The hose of a suction pool cleaner pulls with up to 100 N and must be free to turn endlessly, or it coils. With z = 0 at the top of the cleaner's neck and z running towards the hose, this part turns in a polyethylene bush of 40.7 mm bore that reaches down to z = −11 and has a thrust face at z = 1.5; an acetal retaining ring above has its underside at z = 4.0, a recess of 46.6 mm below that, a 42.6 mm hole and its top at z = 6.3, and the push-on cuff of a 38 mm pool hose, 32 mm deep, goes on the far end without touching the ring. Sandy, chlorinated water runs through it at 7 m³/h, and the yearly need is 20,000.

Running wet on polyethylene with sand about, the part wants low friction and no swelling: acetal, injection moulded.

The barrel is 40.1 mm across, which leaves 0.3 mm of radial play for grit to wash through. A flange 46 mm across and 2.2 mm thick sits between the thrust face and the ring with 0.3 mm of end play. Against the 42.6 mm hole it bears on about 236 mm², so 100 N is 0.42 MPa. There acetal runs on acetal, which rubs and wears more than on polyethylene, the more so with sand; but even at 10 turns a minute, 0.023 m/s, that is only 0.01 MPa·m/s, too little to overheat the wet pair. How fast sand wears the two faces it doesn't tell; a run in sandy water under the full pull must show that.

Above it a 42 mm shoulder passes through the ring and stops the cuff at z = 7.5, 1.2 mm clear of the ring, so the hose cannot brake the joint.

The spigot is 32 mm long, with six barbs falling from 39.4 to 38.5 mm; the smaller ones start the cuff and all of them grip it. The bore narrows to 32.6 mm at the tip, 835 mm², where 7 m³/h runs at 2.3 m/s. Two slides form the barbs and leave the barrel and the flange's underside without a seam. Their seam does cross the flange's upper face, which takes the hose's pull, so any flash there must be trimmed flush.

The model, in FreeCAD:

```python
"""Swivel."""

import FreeCAD as App
import Part
from FreeCAD import Vector

WALL = 2.5
HEAD_NECK_R = 24.5
INSERT_L, INSERT_T, SWIVEL_PLAY, SWIVEL_END_PLAY = 11, 1.5, 0.3, 0.3
INSERT_R = HEAD_NECK_R - WALL - 0.15
THRUST_R, THRUST_T = 23, 2.2  # the swivel's flange, between the insert and the locking ring
BARREL_R = INSERT_R - INSERT_T - SWIVEL_PLAY
SPIGOT_R, SPIGOT_TIP, SPIGOT_STEPS = (19.7, 19.25), 39.5, 6  # barbs for the cuff of a 38 mm (1 1/2 inch) pool hose: crests 39.4 to 38.5 across
CUFF_STOP_R, CUFF_STOP_Z, SPIGOT_BORE_R = 21, 7.5, 16.3  # the cuff stops on the swivel, clear of the locking ring


def turned(*corners):
    """A solid of revolution about z, from corners (radius, z)."""
    points = [Vector(r, 0, z) for r, z in corners]
    profile = Part.Face(Part.makePolygon(points + points[:1]))
    return Part.makeSolid(profile.revolve(Vector(0, 0, 0), Vector(0, 0, 1), 360))


(root, tip), low, thrust = SPIGOT_R, 0.5 - INSERT_L, INSERT_T + SWIVEL_END_PLAY / 2
pitch, fall = (SPIGOT_TIP - CUFF_STOP_Z) / (SPIGOT_STEPS + 1), (root - tip) / (SPIGOT_STEPS - 1)
barbs = []
for k in range(SPIGOT_STEPS):
    r, z = root - k * fall, CUFF_STOP_Z + (k + 1) * pitch
    barbs += [(r - 0.6, z - 0.1), (r, z), (r, z + 0.6)]
barrel = [(BARREL_R - 2.2, low), (BARREL_R - 0.6, low), (BARREL_R - 0.15, low + 0.5), (BARREL_R, thrust), (THRUST_R, thrust), (THRUST_R, thrust + THRUST_T)]
stop = [(CUFF_STOP_R, thrust + THRUST_T), (CUFF_STOP_R, CUFF_STOP_Z - 0.3), (CUFF_STOP_R - 0.3, CUFF_STOP_Z), (root - 0.3, CUFF_STOP_Z)]
swivel = turned(*barrel, *stop, *barbs, (tip - 1.3, SPIGOT_TIP), (SPIGOT_BORE_R, SPIGOT_TIP), (BARREL_R - 2.5, CUFF_STOP_Z))

result = swivel
Part.show(result)
```
